A lithium pack of 134 × 58 mm and 0.5 kg is strapped up against a flat tray under a quadcopter with about 100 N, and must neither slide nor chafe at 4 g; this part fills the 2 mm left between them. With x aft from the aircraft's middle, the tray has flush 6.7 mm screw heads at (−41.0, ±23) and (36.4, ±23), openings of 28 × 22 mm at x = ±22 and 14 × 26 mm at x = 48, and 3.2 mm key holes at (−13.25 and 17.25, ±15.25), all of which must stay usable. Packs are changed many times a day outdoors, and 300 aircraft are built a year.

At 4 g the pack pushes sideways with 20 N against 100 N of strap force, so a friction of 0.2 is enough. Soft sponge gives that and evens out the pack's surface. Closed-cell sponge also takes up no water from wet grass.

The sheet is 3 mm thick and is squeezed to 2 mm. Its area is about 3,000 mm², so the strap presses it with some 33 kPa.

It is 122 × 38 mm. The width keeps it inside the screw heads, whose inner edges lie 19.6 mm from the centre line, so the tray can come off without peeling the pad. The tray's windows and key holes are repeated in it.

A flat outline like this is cut from sheet by program, with no die to pay for. The corners have a 5 mm radius, so that they do not lift when packs are slid in.

The model, in build123d:

```python
"""Battery pad."""

from build123d import *

M3_CLEAR = 3.2
PAD_T = 3
TRAY_WINDOWS = [(-22, 28, 22), (22, 28, 22), (48, 14, 26)]  # a key reaches the arm screws and the video unit's through them
PAD_L, PAD_W, PAD_X = 122, 38, -3
STACK_X = 2
STACK_PITCH = 30.5


def both_sides(*points):
    return [(x, side * y) for x, y in points for side in (-1, 1)]


STACK_SCREWS = both_sides(*[(STACK_X + way * STACK_PITCH / 2, STACK_PITCH / 2) for way in (-1, 1)])


def windows(rows):
    with BuildSketch(mode=Mode.PRIVATE) as sketch:
        for x, length, width in rows:
            with Locations((x, 0)):
                RectangleRounded(length, width, 3)
    return sketch.sketch


with BuildPart() as part:
    with BuildSketch():
        with Locations((PAD_X, 0)):
            RectangleRounded(PAD_L, PAD_W, 5)
        add(windows(TRAY_WINDOWS), mode=Mode.SUBTRACT)
    extrude(amount=PAD_T)
    with Locations(*STACK_SCREWS):
        Hole(M3_CLEAR / 2)

result = part.part
```
